Two rods in each prosthetic knee carry the springs that straighten it; make 400 a year. Each hangs from a 4 mm link pin, on which it must sit tight, and slides in a plastic guide.

Measure along the rod from the pin's centre.
- Pin: 3.9 mm of it sticks out each side of a bush.
- Spring: 10.8 mm outside, 8.6 inside. It pushes toward the pin with up to 40 N, against a nut with an M5 × 0.5 thread, 3.2 mm long. The fitter moves the nut to set the spring. The nut must come off its thread before its upper end passes 9 mm, where the spring would bind.
- Guide: bore 3.1 mm. Its mouth is 29.6 mm away with the knee straight, 31.3 mm when the knee's stop gives, and comes to 11.8 mm as the knee folds.
- Folded, a wall stands 38 mm away.

It slides 18 mm with every bend, for millions of strides, unlubricated and in sweat.

The loads are small, so the lengths decide. The stem must never leave its guide, whose mouth is up to 31.3 mm off, and must not reach the wall at 38 mm. I end it at 35.5 mm: 4.2 mm stays guided, and 2.5 mm is free at the other end.

The stem is 3 mm thick, a running fit in the 3.1 mm bore. Above it, the M5 × 0.5 thread ends at 8.4 mm, so the nut comes off it before the spring can bind. A 7.2 mm head stops the nut the other way; nut and spring go on from the stem's end.

The head is milled to an eye 4 mm thick, to match the pin's free end, and reamed 0.02 mm under the pin for a press fit. Everything but the eye is round, so the rod is turned from stainless 303, a stretch at a time because the stem is slender.

The part in CadQuery (millimetres):

```python
"""Assist rod. The extension link: an eye, a thread for its spring's seat and a stem."""

import cadquery as cq

EDGE, LEAD_IN = 0.5, 0.3  # chamfers on the stem's end and on the thread's end
PIN_PRESS = 0.02
LINK_PIN_D = 4
EYE_R = 3.6
EYE_W = 4
ROD_D = 3
ROD_L = 35.5
ROD_SHOULDER = 3.2
ASSIST_OD = 10.8
SEAT_THREAD, SEAT_PITCH, SEAT_RUN_OUT, SEAT_THREAD_END = 5, 0.5, 0.9, 8.4  # the thread ends before the spring can bind


def turned(profile):
    """A solid of revolution about z through (radius, z) points."""
    return cq.Workplane("XZ").polyline(profile).close().revolve(360, (0, 0), (0, 1))


RUN_OUT_R = SEAT_THREAD / 2 - 0.7 * SEAT_PITCH
ROD_STEM = [(0, -ROD_L), (ROD_D / 2 - EDGE, -ROD_L), (ROD_D / 2, EDGE - ROD_L), (ROD_D / 2, -SEAT_THREAD_END)]
ROD_THREAD = [(SEAT_THREAD / 2 - LEAD_IN, -SEAT_THREAD_END), (SEAT_THREAD / 2, LEAD_IN - SEAT_THREAD_END), (SEAT_THREAD / 2, -ROD_SHOULDER - SEAT_RUN_OUT), (RUN_OUT_R, -ROD_SHOULDER - SEAT_RUN_OUT), (RUN_OUT_R, -ROD_SHOULDER)]
ROD_HEAD = [(EYE_R, -ROD_SHOULDER), (EYE_R, EYE_R / 2), (EYE_R / 2, EYE_R), (0, EYE_R)]

cheeks = (
    cq.Workplane("XY", origin=(0, 0, -ROD_SHOULDER))
    .rarray(1, 2 * EYE_W, 1, 2)
    .box(ASSIST_OD, EYE_W, 20, centered=(True, True, False))
)
pin_hole = cq.Workplane("XZ").circle((LINK_PIN_D - PIN_PRESS) / 2).extrude(EYE_W, both=True)

result = turned(ROD_STEM + ROD_THREAD + ROD_HEAD).cut(cheeks).cut(pin_hole)
```
